Design the seat that a robot's yielding tool returns to after a knock. It goes on the open lower end of a round housing, 68 mm outside and 60 mm inside, which has eight M2 threads on a 64 mm circle. From above, a tool plate with a 58.5 mm rim is pressed onto it by springs with 45 N; below the rim the plate narrows to 48.6 mm and passes through, and it must be free to tilt 5°. A pull on the tool can add 90 N. Condensation from a nearby dewar is normal. Yearly need: 120.

The seat has to be flat and concentric, and otherwise only strong enough for 45 + 90 = 135 N. In a straight pull that is 17 N on each M2 screw. When the tool tips, the rim's edge can put it all beside one screw, 2.75 inside the screw circle, and the ring pries on its outer edge, 2 outside that circle: 135 × (2.75 + 2) / 2 = 321 N. An M2 screw of stainless A2-70 yields at about 2.07 × 450 = 930 N, which also leaves room for the springs' rise as the plate tilts. A plain turned ring does it. It is cut from 6061 tube, which wastes less than bar with a 51 mm hole in it, and is anodised black against moisture and wear.

The bore of 51 leaves 1.2 around the plate's neck, for the tilt. The rim then rests on a land (58.5 − 51) / 2 = 3.75 wide all round, so the tool has the same footing whichever side it was knocked from.

The outside is 68, flush with the housing. At 3.5 thick the ring barely bends, since the rim's edge presses only about 3 mm inside the screw circle. Eight 2.4 holes take the screws. Their heads lie on the lower face, and the ring comes off from below to free the plate and its springs.

CAD program (OpenSCAD, mm):

```openscad
// Retaining ring. z = 0 is the face of the robot's flange, 32 above the housing's lower end; z points up.

$fn = 192;

CLEAR = 2.4;  // M2
SHELL_D = 68;
SHELL_BORE = 60;
SHELL_Z = -32;
RING_T = 3.5;
RING_BORE = 51;

// Spots on a bolt circle; they straddle the axes.
module ring_of(pcd, count) {
    for (k = [0 : count - 1])
        rotate(180 / count + 360 * k / count)
            translate([pcd / 2, 0])
                children();
}

module retaining_ring() {
    translate([0, 0, SHELL_Z - RING_T])
        linear_extrude(RING_T)
            difference() {
                circle(d = SHELL_D);
                circle(d = RING_BORE);
                ring_of((SHELL_D + SHELL_BORE) / 2, 8)
                    circle(d = CLEAR);
            }
}

retaining_ring();
```
